On each side of a wading pump robot's lift bay, one upright plate holds the outer ends of two 24.9 mm arm pins, joins the bow to the hull's bulkhead, both of 304 stainless steel, and works under muddy water; 80 are needed a year. Measured from the lower pin's axis, the upper pin is 165 mm above, the bulkhead's flat face 50 mm aft, and the bow plate's upright edge 300 mm forward, from 15 mm below, where the bow plate turns down and aft at 45 degrees, to 255 mm above, while a hose bracket 240 mm forward needs a joint from 280 to 315 mm up. Four hoses of up to 20 mm cross the plate 60 to 135 mm forward and 290 to 340 mm up, an M12 level switch sits 15 mm aft and 265 mm up on one side, and the lower pin can load the plate with 30 kN when the lift's tip jams and one side bears everything.

The plate must hold two pins in line and tie two hull parts together, so one flat piece of 10 mm S355 does both. Laser cutting puts both pin holes, the switch's hole and the outline in one setting, and S355 welds to the stainless bulkhead and bow plate with 309L filler; plain steel filler would leave brittle seams that can crack. Paint then covers the joints, since bare S355 rusts faster beside stainless under water.

The pin holes are 25.2 mm, which leaves 0.3 mm for sliding the pins in. At 30 kN the bearing pressure is 30,000 / (24.9 × 10) = 120 MPa, a third of yield. The lower edge lies 115 mm under the lower pin, so tearing out is no concern.

The hoses share one 130 × 110 mm window with 40 mm corners, which has room for their bends and no sharp corner to start a crack. The switch has a 12.5 mm hole, cut in both plates so that they stay alike. A round 140 mm opening further forward takes out 1.2 kg. The top front corner slopes at 45 degrees down to the bow plate's upper end, and the bracket meets the plate just under that slope.

CAD program (CadQuery, mm):

```python
"""Bay cheek, drawn where it lies along the machine: the lower pin's axis is at x = -490, z = 345; forward is -x and up is +z."""

import cadquery as cq

BULKHEAD_X = -440
BOW_X = -790
BOW_TOP = 600
CHIN_Z = 330
PIVOT_X = -490
PIVOT_Z = (345, 510)
LUG_T = 10
PIN_HOLE = 25.2
SENSOR_HOLE = 12.5

CHEEK_HOSES, WADING_SENSOR = (-590, 650), (-475, 610)

hose_opening = (
    cq.Workplane("XZ")
    .center(*CHEEK_HOSES)
    .rect(130, 110)
    .extrude(LUG_T, both=True)
    .edges("|Y")
    .fillet(40)
)

result = (
    cq.Workplane("XZ")
    .polyline([(BULKHEAD_X, 230), (BULKHEAD_X, 730), (-660, 730), (BOW_X, BOW_TOP), (BOW_X, CHIN_Z), (-690, 230)])
    .close()
    .pushPoints([(PIVOT_X, z) for z in PIVOT_Z])
    .circle(PIN_HOLE / 2)
    .pushPoints([(-670, 440)])
    .circle(70)
    .pushPoints([WADING_SENSOR])
    .circle(SENSOR_HOLE / 2)
    .extrude(LUG_T / 2, both=True)
    .cut(hose_opening)
)
```
